Background: the fixed iron core of a twelve-coil servo motor is 50 mm long and built from sheets. Design the sheet. Datum: the shaft axis.

- Housing: bore 54.0 mm, heated and slid over the core. It must grip when cold.
- Rotor: 31 mm across, ten poles; it must turn freely inside.
- Flux: 0.28 mWb through each tooth, alternating at 250 Hz at rated speed.
- Coils: 42 turns of 0.5 mm wire on each of twelve teeth, laid by a needle 1 mm wide that works from the bore. A 0.2 mm film lines each slot.
- End insulators: three pegs, 1.4 mm across at the root, on radius 25.2 mm at 0°, 120° and 240°, in line with teeth.
- Sheets must hold together as one part before winding.
- Need: 3,000,000 a year.

The tooth comes first: 0.28 mWb over 4 × 50 mm is 1.4 T, which suits M400-50A. The yoke carries about half that flux. Its thinnest place, behind the middle of a slot, is 2.2 mm, or about 1.3 T.

Each slot has 48 mm² for 84 wires with 16.5 mm² of copper. That third leaves room for film, enamel and the needle's path. Slot mouths are 2 mm, giving the needle 0.5 mm a side.

The bore is 32 mm, a running gap of 0.5 mm. The rim is 54.1 mm, so the housing shrinks on by 0.1 mm.

Twelve 1.5 mm holes lie behind the teeth, where the yoke is thickest. They take stacking pins first and the insulators' pegs later.

A progressive die cuts the 0.5 mm strip, with bore and rim in one stroke to keep them concentric. Bonding varnish on the strip joins the sheets when baked.

The part in build123d (millimetres):

```python
"""Stator lamination. One ring with all twelve teeth, the first along +x. The holes in its yoke take the stacking pins, and then the pegs of the caps."""

import math
from build123d import *

STATOR_D = 54
STATOR_GRIP = 0.1
TEETH = 12
SHEET_T = 0.5
STATOR_BORE, TOOTH_W, SHOE_BACK, YOKE_AT, SLOT_R = 32, 4, 17.1, 24, 0.3
SLOT_MOUTH = 2
PEG_HOLE, PEG_AT = 1.5, 25.2
SLOT_PITCH = 360 / TEETH


def polar(r, angle):
    return r * math.cos(math.radians(angle)), r * math.sin(math.radians(angle))


def slot_room(inset=0):
    """The room between two teeth, about +x, less inset all round. Its sides are parallel to the teeth; shoe and yoke stand square to them."""
    cos, sin = polar(1, SLOT_PITCH / 2)
    shoe, yoke, flank = SHOE_BACK + inset, YOKE_AT - inset, TOOTH_W / 2 + inset
    corners = [(x * cos + flank * sin, x * sin - flank * cos) for x in (yoke, shoe)]
    with BuildSketch() as room:
        Polygon((yoke / cos, 0), *corners, (shoe / cos, 0), *[(x, -y) for x, y in reversed(corners)], align=None)
        fillet([v for v in room.vertices() if abs(v.Y) > 0.01], SLOT_R - inset)
    return room.sketch


def slot_strip(width, end):
    """A strip along the middle of a slot, from inside the bore to the radius end."""
    start = STATOR_BORE / 2 - 1
    with BuildSketch() as strip:
        with Locations(((start + end) / 2, 0)):
            Rectangle(end - start, width)
    return strip.sketch


def slot_section():
    """A slot with its mouth."""
    with BuildSketch() as section:
        add(slot_room())
        add(slot_strip(SLOT_MOUTH, YOKE_AT))
    return section.sketch


with BuildPart() as part:
    with BuildSketch():
        Circle((STATOR_D + STATOR_GRIP) / 2)
        Circle(STATOR_BORE / 2, mode=Mode.SUBTRACT)
        with PolarLocations(0, TEETH, SLOT_PITCH / 2):
            add(slot_section(), mode=Mode.SUBTRACT)
        with PolarLocations(PEG_AT, TEETH):
            Circle(PEG_HOLE / 2, mode=Mode.SUBTRACT)
    extrude(amount=SHEET_T)

result = part.part
```
